- Closes a side opening in a robot's base and carries a circuit board on its inner face, so that both come out together.
- Datum: centre of the opening on the outer wall; x up, y toward the rear.
- Wall: as cast, reaching 62 below the datum and 49 behind it. Opening 94 × 58 (x by y), corners R5.
- Threads in the wall: six M4 at x = −40, 0, 40 and y = ±35.5. A 3 mm rubber seal lies between.
- Board: 88 × 52, with holes at (±39.5, ±21.5). It stands on four bought press-in pillars, 10 long and 4.2 across.
- Coolant mist and chips outside; the only load is the odd knock.
- 250 a year.

With the board on the cover, a fitter lifts out the electronics by undoing six screws. The board passes the opening with 3 mm to spare on every side.

The cover is a flat 116 × 84 plate, laser-cut from S235. That overlaps the opening by 11 at top and bottom and 13 at the sides, enough for the seal and the screw heads. It ends 4 above the floor and 7 short of the wall's rear edge.

I make it 4 mm thick, so that it presses the soft seal evenly on a rough wall and gives the pillars a deep hold. Their four 4.2 holes are drilled in a jig after cutting, because a press fit wants a rounder hole than the laser leaves. They are masked when the plate is painted. The six screw holes are plain 4.5 clearance.

The model, in CadQuery:

```python
"""Service cover. x and y are the brief's; z = 0 is the inner face, which lies on the seal and not on the wall, and z points outward."""

import cadquery as cq

CLEAR = {2.5: 2.9, 3: 3.4, 4: 4.5, 5: 5.5, 6: 6.6, 8: 9, 10: 11}

PANEL_THICK = 4
SERVICE_COVER = (2 * 58, 2 * 42)
CORNER_R = 6
SERVICE_TAPS = [(x, y) for x in (-40, 0, 40) for y in (-35.5, 35.5)]  # for M4 screws
STANDOFF_D = 4.2
BOARD_HOLES = [(x, y) for x in (-39.5, 39.5) for y in (-21.5, 21.5)]

result = (
    cq.Workplane("XY")
    .box(*SERVICE_COVER, PANEL_THICK, centered=(True, True, False))
    .edges("|Z")
    .fillet(CORNER_R)
    .faces(">Z")
    .workplane(origin=(0, 0, PANEL_THICK))
    .pushPoints(SERVICE_TAPS)
    .hole(CLEAR[4])
    .pushPoints(BOARD_HOLES)
    .hole(STANDOFF_D)
)
```
